In a robot's wrist joint, this part holds the motor's stator and the rotor shaft's front bearing behind a strain wave reducer. Distances are from the reducer's rear face.

- Reducer: rear bore 63 mm; four M3 threads on a 77 mm circle, at 45° to the axes. Its fast-turning wave generator begins 8 mm in front of the face. Its grease must not get out.
- Bearing 25 × 37 × 7, front side level with the face. It locates the shaft both ways.
- Shaft seal 25 × 37 × 5, from 2 to 7 mm in front.
- Stator: 70 mm outside, bonded, laminations from 15 to 33 mm behind, windings 4 mm longer at each end. Peak torque 3.3 N m.
- End shield: meets the part 40 mm behind, with a 70 mm spigot 2 mm long. Long M3 screws pass from it into the reducer.

The assembled joint slides in through an 85 mm bore. Heat leaves through the metal. 120 a year.

Bearing, stator and reducer must share one axis, so this is a turned part. 6061 leads the heat out and turns cleanly from bar.

The 85 mm bore allows 84 mm outside. Round the 70.05 mm stator bore that leaves a 7 mm wall, and the 3.4 mm holes for the four long screws run in it with 1.8 mm of metal on either side.

A 63 mm spigot, 7 mm long, centres the part in the reducer and stops 1 mm short of the wave generator. A groove of 3 × 1.5 mm in it takes an O-ring against the grease.

The 37 mm bore holds seal and bearing. A shoulder bored to 30 mm touches only the bearing's outer ring, and a snap-ring groove in front stops it the other way. The stator butts on a 1.5 mm step, 15 mm behind the face. Bonding is enough: 3.3 N m over 70 × 18 mm is 0.02 MPa.

CAD program (CadQuery, mm):

```python
"""Wrist motor housing."""

import cadquery as cq

CLEAR = {3: 3.4, 4: 4.5, 5: 5.5, 6: 6.6, 8: 9, 10: 11, 12: 13.5, 16: 17.5}  # ISO 273 medium
CORD_GROOVE = 3
CORD_DEPTH = 1.5
LEAD_IN = 0.5  # chamfer on bores, spigots and shaft ends
SLIP = 0.03  # off the diameter of a spigot in its H7 bore
BOND = 0.05  # off the diameter of a bonded seat
LAND = 2
INNER_RING = 0.32

# J4 and J5; z = 0 is the seat of the reducer's flange, and the output faces +z
back, cup = 28, 64
shaft, bearing, bearing_w, seal_w, spigot_h = 25, 37, 7, 5, 7
case_d, stator, stack, winding = 84, 70, 18, 4
small = 3

spigot = cup - 1
z_wall = -back  # the reducer's rear face
z_nose = z_wall + spigot_h  # front face of the motor housing
z_clip = z_nose - seal_w - 2  # front face of the front bearing, which locates the shaft both ways
z_front = z_clip - bearing_w
z_floor = z_front - LAND  # floor of the motor housing
z_stack = z_floor - 2 - winding  # front face of the laminations
z_case = z_stack - stack - winding - 3  # rear face of the motor housing
ring_d = shaft + INNER_RING * (bearing - shaft)  # outside of a bearing's inner ring
land_d = ring_d + 1.2  # a shoulder touches the outer ring only
race_r = bearing / 2 + 0.01  # H7
tie_pcd = (case_d + stator) / 2


def clip_size(d):
    """Thickness, width and groove depth of the flat-wire snap ring for a shaft or bore."""
    return (1.5, 2.3, 0.5) if d > 32 else (1.2, 1.75, 0.4)


def ring(outer_d, inner_d, z0, z1):
    """A plain ring about the z axis, to cut a groove with."""
    return cq.Workplane("XY", origin=(0, 0, z0)).circle(outer_d / 2).circle(inner_d / 2).extrude(z1 - z0)


# Outside and inside of the motor housing, each from front to rear
spigot_r, case_r, stator_r = (spigot - SLIP) / 2, case_d / 2, (stator + BOND) / 2
outside = [
    (spigot_r - LEAD_IN, z_nose),
    (spigot_r, z_nose - LEAD_IN),
    (spigot_r, z_wall),
    (case_r - LEAD_IN, z_wall),
    (case_r, z_wall - LEAD_IN),
    (case_r, z_case + LEAD_IN),
    (case_r - LEAD_IN, z_case),
]
inside = [
    (race_r + LEAD_IN, z_nose),
    (race_r, z_nose - LEAD_IN),
    (race_r, z_front),
    (land_d / 2, z_front),
    (land_d / 2, z_floor),
    (stator / 2 - 1.5, z_floor),
    (stator / 2 - 1.5, z_stack),
    (stator_r, z_stack),
    (stator_r, z_case + LEAD_IN),
    (stator_r + LEAD_IN, z_case),
]
case = cq.Workplane("XZ").polyline(outside + inside[::-1]).close().revolve(360, (0, 0, 0), (0, 1, 0))

# Cord groove in the spigot
case = case.cut(ring(spigot + 1, spigot - 2 * CORD_DEPTH, z_wall + 1, z_wall + 1 + CORD_GROOVE))

# The groove of the snap ring in front of the bearing
clip_t, _, clip_depth = clip_size(bearing)
case = case.cut(ring(bearing + 2 * clip_depth, bearing - 1, z_clip, z_clip + clip_t + 0.1))

# Tie bolts draw end shield and motor housing on to the reducer, and are reached from behind
ties = (
    cq.Workplane("XY", origin=(0, 0, z_case))
    .polarArray(tie_pcd / 2, 45, 360, 4)
    .circle(CLEAR[small] / 2)
    .extrude(z_wall - z_case)
)
result = case.cut(ties)
```
